- Inside a robot's base, flat cables roll in a loop as the arm swivels ±180°. This part turns with the arm and is the inner wall on which they lie.
- Datum: swivel axis, floor.
- Cables: a stack on edge from z = 53 to 190; its inner face lies at radius 167.5 mm.
- Inside, from z = 180 up, the gear reducer's case is 325 mm across. It turns with this part.
- Below, a fixed plastic liner ends at z = 53 and must not be touched.
- Above, it is joined to a flat steel ring, 3 mm thick, 328 mm inside and 382 mm outside, with its underside at z = 210.
- Only the cables' own spring presses on it. Their jackets must not be cut.
- 200 needed each year.

Between the reducer's case at radius 162.5 and the cables at 167.5 there are only 5 mm, so the wall has to be sheet. The drum is 334 mm outside and 1.5 mm thick. It leaves 3 mm to the case and 0.5 mm to the cables.

It reaches from z = 56 to 210. That backs the cable stack over all but its lowest 3.5 mm, of which the rounded edge takes 0.5, keeps clear of the fixed liner, and butts against the ring above, whose smaller bore gives the edge a full seat for the weld.

A laser-cut strip of DC01, 154 mm wide and about π × 332.5 = 1,045 mm long, is rolled, and its seam is welded and ground flush outside, so that no bead rubs the cables. At this volume that needs no tool, and a tube of this size and wall would have to be specially made.

Drum and ring are zinc-plated together after welding. The outside has no holes or screw heads that could wear the jackets. But the lowest cable lies across the lower edge, and a square laser-cut edge could cut that jacket. So its outer corner is rounded to 0.5 mm, all round and free of burrs, after the seam is ground and before the drum is plated.

CAD program (FreeCAD, mm):

```python
"""Loop drum."""

import FreeCAD as App
import Part
from FreeCAD import Vector

SHIM = 1  # picked from 0.5 to 1.5 at assembly: shims set the preload of tapered bearings, the mesh of mitre gears and the seat of the main reducers

MAIN_REDUCER_FLANGE = (370, 78, 112)  # diameter, from, to
FOOT_TOP = 50
LINER = (310, 628, 3)  # bore, outside, thickness
BAND_Z = FOOT_TOP + LINER[2]
SWIVEL_OUTPUT_Z = 167
SHEET = 3
WELL_SEAT = SWIVEL_OUTPUT_Z + MAIN_REDUCER_FLANGE[1] - SHIM
WEB = 31  # what a main reducer's case is bolted to
WELL_FOOT = WELL_SEAT - WEB
LOOP_DRUM = (334, 1.5, BAND_Z + 3)
DRUM_EDGE_R = 0.5  # the lowest cable lies across the drum's lower edge

d, wall, foot = LOOP_DRUM
height = WELL_FOOT - SHEET - foot

drum = Part.makeCylinder(d / 2, height, Vector(0, 0, foot))
lower_edge = [e for e in drum.Edges if abs(e.CenterOfMass.z - foot) < 1e-3]
drum = drum.makeFillet(DRUM_EDGE_R, lower_edge)
drum = drum.cut(Part.makeCylinder(d / 2 - wall, height, Vector(0, 0, foot)))

result = drum
Part.show(result)
```
